- The core of one arm of a camping pot's two-arm handle.
- Datum: where the upright pivot axis meets the horizontal arm's axis.
- The pivot is a sleeve of 4.1 mm bore, from 6.2 to 38.2 mm below the datum, 6.5 mm out from the pot's wall. It is folded shut round the leg at assembly, so both ends of the leg can be finished beforehand.
- The leg must turn freely through 182 degrees, and neither pull up out of the sleeve nor drop through it.
- A plastic grip, at least 8.4 mm wide, surrounds the arm from 7.5 to 119 mm out. It must not turn on the arm or slide off.
- Load: 12.5 N, half a full pot, with its centre 90 mm inside the pivot. The hand lifts about 60 mm outside it.
- Steam, washing-up, heat from the stove.
- 100,000 a year, two per set.

Bending sizes this wire: 12.5 N × 150 mm = 1,875 N·mm. On 4 mm wire that is 298 MPa, so I take stainless 304 drawn to 650 MPa yield, for a margin of 2.2. The diameter also leaves 0.1 mm of play in the sleeve.

The wire is cut and headed while straight, then bent and flattened on a wire former. The head is 5.8 mm across and 1.8 mm thick; it sits under the sleeve and carries the pot's weight. The bend, 6 mm in radius on the centre line, stops the leg from dropping through. Between them the leg has 0.2 mm of end play.

The arm reaches 116 mm. Its last 8 mm are flattened to 7.8 × 1.6 mm, which keys the grip against turning and pulling off without a separate fastener, and still fits inside it.

CAD program (FreeCAD, mm):

```python
"""Pot wire."""

import math

import FreeCAD as App
import Part
from FreeCAD import Vector

WIRE_D, WIRE_BEND = 4, 6
ARM = 116  # from the pivot to the tip
FLAT_L, FLAT_CORNER = 8, 0.1  # the flattened tip keys the grip
FLAT_T, FLAT_W, FLAT_RUN = 0.4 * WIRE_D, 1.96 * WIRE_D, 1.2 * WIRE_D
HEAD_D, HEAD_H, HEAD_R, END_PLAY = 5.8, 1.8, 0.9, 0.2
SLEEVE_L = 32
LEG = SLEEVE_L + END_PLAY + WIRE_BEND  # from the wire's head to its arm
arm = ARM


def rounded_rect(width, height, radius, y):
    """Wire of a rounded rectangle across the arm, centred on it at y."""
    a, b = width / 2, height / 2
    i, j = a - radius, b - radius
    k = radius * math.sqrt(0.5)
    curves = [
        Part.LineSegment(Vector(-i, y, -b), Vector(i, y, -b)),
        Part.Arc(Vector(i, y, -b), Vector(i + k, y, -j - k), Vector(a, y, -j)),
        Part.LineSegment(Vector(a, y, -j), Vector(a, y, j)),
        Part.Arc(Vector(a, y, j), Vector(i + k, y, j + k), Vector(i, y, b)),
        Part.LineSegment(Vector(i, y, b), Vector(-i, y, b)),
        Part.Arc(Vector(-i, y, b), Vector(-i - k, y, j + k), Vector(-a, y, j)),
        Part.LineSegment(Vector(-a, y, j), Vector(-a, y, -j)),
        Part.Arc(Vector(-a, y, -j), Vector(-i - k, y, -j - k), Vector(-i, y, -b)),
    ]
    return Part.Wire([c.toShape() for c in curves])


flat_start = arm - FLAT_L
bend_start = Vector(0, 0, -WIRE_BEND)
bend_end = Vector(0, WIRE_BEND, 0)
bend_k = WIRE_BEND * (1 - math.sqrt(0.5))
path = Part.Wire(
    [
        Part.LineSegment(Vector(0, 0, -LEG), bend_start).toShape(),
        Part.Arc(bend_start, Vector(0, bend_k, -bend_k), bend_end).toShape(),
        Part.LineSegment(bend_end, Vector(0, flat_start - FLAT_RUN, 0)).toShape(),
    ]
)
profile = Part.Wire(Part.makeCircle(WIRE_D / 2, Vector(0, 0, -LEG)))
wire = path.makePipeShell([profile], True, False)

root = rounded_rect(
    WIRE_D + FLAT_CORNER, WIRE_D + FLAT_CORNER, WIRE_D / 2, flat_start - FLAT_RUN
)
flat = rounded_rect(FLAT_W, FLAT_T, FLAT_CORNER, flat_start)
flare = Part.makeLoft([root, flat], True, False)
tip = Part.Face(flat).extrude(Vector(0, FLAT_L, 0))

head = Part.makeCylinder(HEAD_D / 2, HEAD_H, Vector(0, 0, -LEG - HEAD_H))
head = head.makeFillet(
    HEAD_R, [e for e in head.Edges if e.BoundBox.ZMax < -LEG - HEAD_H / 2]
)

result = wire.multiFuse([flare, tip, head])
Part.show(result)
```
